Dust and grit come up with a robot's drive wheel, through an opening in the base plate. The wheel needs a cover that keeps them away from the electronics beside and above it.

Datum: the plate's top face and the wheel's mid-plane.
- Wheel 160 mm in diameter and 50 mm wide, axle 50 mm above the plate. It can rise a further 10.5 mm.
- The opening is 146 mm long, centred under the axle.
- Tapped M5 holes in the plate lie 102 mm ahead of and behind the axle, 11 mm inboard of the mid-plane.
- Frame posts begin 115 mm from the axle, fore and aft. A cable shelf lies 160 mm above the plate. The outer body wall is 47 mm outboard of the mid-plane. The motor begins 26 mm inboard of it, and the gearbox's square case 28 mm.
- The wheel must come off outward with the cover in place.
- No load but its own weight and vibration.
- Quantity: 600 a year.

An arch over the wheel, open at both sides, does half of the job: the wheel slides out past it, and grit thrown off the tread meets steel. Fine dust still drifts out at both sides, so that half of the need is missed. The outer side must stay open for the wheel, and on the inner side the gearbox stands 3 mm from the wheel, which leaves no room for a wall. The designer of the electronics is therefore asked to order all that stands beside and above the wheel with coated boards, under 0.03 to 0.13 mm of acrylic lacquer, and with caps on the empty sockets. Dust still gets there, but settles on the lacquer and not on the conductors. The arch is one strip of 1.5 mm DC01, 56 mm wide, laser-cut and bent six times, which needs no form tool. Zinc plating protects it from spills.

The flat top lies 145 mm above the plate inside. The raised wheel reaches 50 + 80 + 10.5 = 140.5 mm, which leaves nearly 5 mm. The legs stand 85 mm from the axle, also 5 mm clear. Two 45° slopes join top and legs; they follow the wheel more closely than square corners would, and keep about 5 mm when it is up.

The feet turn outward and end 112 mm from the axle, 3 mm short of the posts. Each has one 5.5 mm hole over the plate's M5 thread. The strip is bent from the feet inward.

The model, in build123d:

```python
"""Wheel guard. x runs along the robot, +y toward its middle; z = 0 is the plate's top face.
y = 0 lies 4 mm outboard of the wheel's mid-plane."""

from collections import namedtuple
from build123d import *

GUARD_T = 1.5
GUARD_W = 56
GUARD_Y = 86
GUARD_H = 146
GUARD_FOOT = 26
GUARD_SCREW = (15, 102)
PITCH = {3: 0.5, 4: 0.7, 5: 0.8, 6: 1, 8: 1.25, 10: 1.5}
CLEAR = {3: 3.4, 4: 4.5, 5: 5.5, 6: 6.6, 8: 9}


def level(z):
    return Pos(0, 0, z)


def spots(face, points):
    """A place for each point of a pattern on a face, with z out of the face."""
    flipped = Plane(face).z_dir.Z < -0.99
    return [face * Pos(x, -y if flipped else y) for x, y in points]


Bore = namedtuple("Bore", "mouth d depth thread sink reamed", defaults=(0, 0, False))


def plain(face, points, d, depth, reamed=False):
    return [Bore(p, d, depth, reamed=reamed) for p in spots(face, points)]


def cutters(bores):
    """What the drills, taps and countersinks take away."""
    solids = []
    for b in bores:
        mouth = [(b.sink / 2, 0), (b.d / 2, (b.d - b.sink) / 2)] if b.sink else [(b.d / 2, 0)]
        core = (b.d - PITCH[b.d]) / 2 if 0 < b.thread < b.depth else 0
        end = [(b.d / 2, -b.thread), (core, -b.thread), (core, -b.depth)] if core else [(b.d / 2, -b.depth)]
        solids.append(b.mouth * Solid.revolve(half_section([(0, 0), *mouth, *end, (0, -b.depth)]), 360, Axis.Z))
    return solids


def half_section(points):
    """The section of a round piece, from (radius, height) points."""
    return Face(Wire.make_polygon([(r, 0, z) for r, z in points]))


def bent_section(path, t, r):
    """The section of a bent sheet in XZ, from the corners of its middle line."""
    with BuildSketch(Plane.XZ) as section:
        with BuildLine():
            FilletPolyline(*path, radius=r + t / 2)
        trace(line_width=t)
    return section.sketch


GUARD_HALF = [(GUARD_Y - 50, GUARD_H), (GUARD_Y, GUARD_H - 50), (GUARD_Y, GUARD_T / 2), (GUARD_Y + GUARD_FOOT, GUARD_T / 2)]
GUARD_PATH = [(-x, z) for x, z in GUARD_HALF[::-1]] + GUARD_HALF

with BuildPart() as guard:
    extrude(bent_section(GUARD_PATH, GUARD_T, GUARD_T), amount=GUARD_W / 2, both=True)
    add(cutters(plain(level(GUARD_T), [(side * GUARD_SCREW[1], GUARD_SCREW[0]) for side in (-1, 1)], CLEAR[5], GUARD_T)), mode=Mode.SUBTRACT)

result = guard.part
```
